The spring at the top of a 150 mm divider: it opens the legs, holds the pivot together and carries the handle.

- Datum: pivot axis, on the tool's middle line.
- Its ends rock in R0.8 notches in two legs, each 3 mm thick. With the legs at 20° a side the notches are 9.05 mm out and 5.9 mm up; shut, 10.5 mm out and 2.4 mm up.
- It must squeeze inward at every opening: at least 25 N wide open, at most 100 N shut.
- It may not slide sideways off the legs.
- Above the notches, the legs' horns reach 13 mm out and 16 mm up; go round them.
- Handle: M3 tail on the middle line, 4.2 mm shoulder above, M3 hexagon nut below. It brings 20 N down and a twirling torque.
- 20,000 full strokes; oily, sometimes damp; 20,000 pieces a year.

Going round the horns leads to a C of spring steel strip, 13 x 1.2 mm, with sides of 14.5 mm outer radius. It gives about 16 N/mm. It is drawn as it sits; each side is formed 4° tighter, for 2 mm of preload. The squeeze is then about 30 N wide open and 79 N shut.

Shut, the crown carries 79 × 26 = 2,050 N mm: 660 MPa in the full strip, 870 MPa beside the 3.2 mm hole. The peak at the hole's edge is estimated near yield, so the stroke test should watch it.

A 4.5 mm flat at the crown seats the handle's shoulder. Each straight end has a recess 3.1 mm wide and 2.5 mm deep. Its floor rocks in the notch, while the ears on either side straddle the leg.

The strip is blanked soft, curled, drilled, hardened, blackened and oiled. Plating could embrittle it. The long edges are rounded 0.3 mm.

CAD program (FreeCAD, mm):

```python
"""Bow. The origin is the fulcrum."""

from math import cos, radians, sin

import FreeCAD as App
import Part
from FreeCAD import Vector

EDGE = 0.3  # broken edges
LEG_T = 3  # ground on both faces
BOW_W, BOW_T = 13, 1.2
BOW_R, BOW_ARC = 14.5, 150  # outer radius and angle of each side
BOW_UP = 18  # centres of the arcs, above the fulcrum
BOW_TIP, BOW_CORNER = 3.2, 0.75  # straight ends
CROWN = 4.5  # the round crown has a flat to seat the stem and its nut
BOW_HOLE = 3.2
RECESS_W, RECESS_L = LEG_T + 0.1, 2.5  # each end straddles its leg, so that the bow can't slide off sideways


def polar(start, length, angle):
    return start + Vector(length * cos(radians(angle)), 0, length * sin(radians(angle)))


BOW_MID = BOW_R - BOW_T / 2
BOW_IN = BOW_R - BOW_T
BOW_CENTRE = Vector(CROWN / 2, 0, BOW_UP)
BOW_HEEL = polar(BOW_CENTRE, BOW_MID, 90 - BOW_ARC)  # where the arc ends

top_out = Vector(0, 0, BOW_UP + BOW_R)
top_in = Vector(0, 0, BOW_UP + BOW_IN)
start_out = Vector(CROWN / 2, 0, BOW_UP + BOW_R)
start_in = Vector(CROWN / 2, 0, BOW_UP + BOW_IN)
end_out = polar(BOW_CENTRE, BOW_R, 90 - BOW_ARC)
end_in = polar(BOW_CENTRE, BOW_IN, 90 - BOW_ARC)

profile = Part.Wire([
    Part.LineSegment(top_out, start_out).toShape(),
    Part.Arc(start_out, polar(BOW_CENTRE, BOW_R, 90 - BOW_ARC / 2), end_out).toShape(),
    Part.LineSegment(end_out, end_in).toShape(),
    Part.Arc(end_in, polar(BOW_CENTRE, BOW_IN, 90 - BOW_ARC / 2), start_in).toShape(),
    Part.LineSegment(start_in, top_in).toShape(),
    Part.LineSegment(top_in, top_out).toShape(),
])
side = Part.Face(profile).translated(Vector(0, -BOW_W / 2, 0)).extrude(Vector(0, BOW_W, 0))

tip = Part.makeBox(BOW_TIP, BOW_W, BOW_T, Vector(0, -BOW_W / 2, -BOW_T / 2))
corners = [e for e in tip.Edges if e.BoundBox.XMin > BOW_TIP / 2 and e.Length < BOW_W / 2]
tip = tip.makeFillet(BOW_CORNER, corners)
tip = tip.cut(Part.makeBox(2 * RECESS_L, RECESS_W, 2 * BOW_T, Vector(BOW_TIP - RECESS_L, -RECESS_W / 2, -BOW_T)))
tip = tip.rotated(Vector(0, 0, 0), Vector(0, 1, 0), BOW_ARC).translated(BOW_HEEL)

side = side.fuse(tip)
bow = side.fuse(side.mirror(Vector(0, 0, 0), Vector(1, 0, 0))).removeSplitter()
bow = bow.makeFillet(EDGE, [e for e in bow.Edges if e.Length > BOW_R])  # the strip's long edges
bow = bow.cut(Part.makeCylinder(BOW_HOLE / 2, 2 * BOW_R, Vector(0, 0, BOW_UP)))

result = bow
Part.show(result)
```
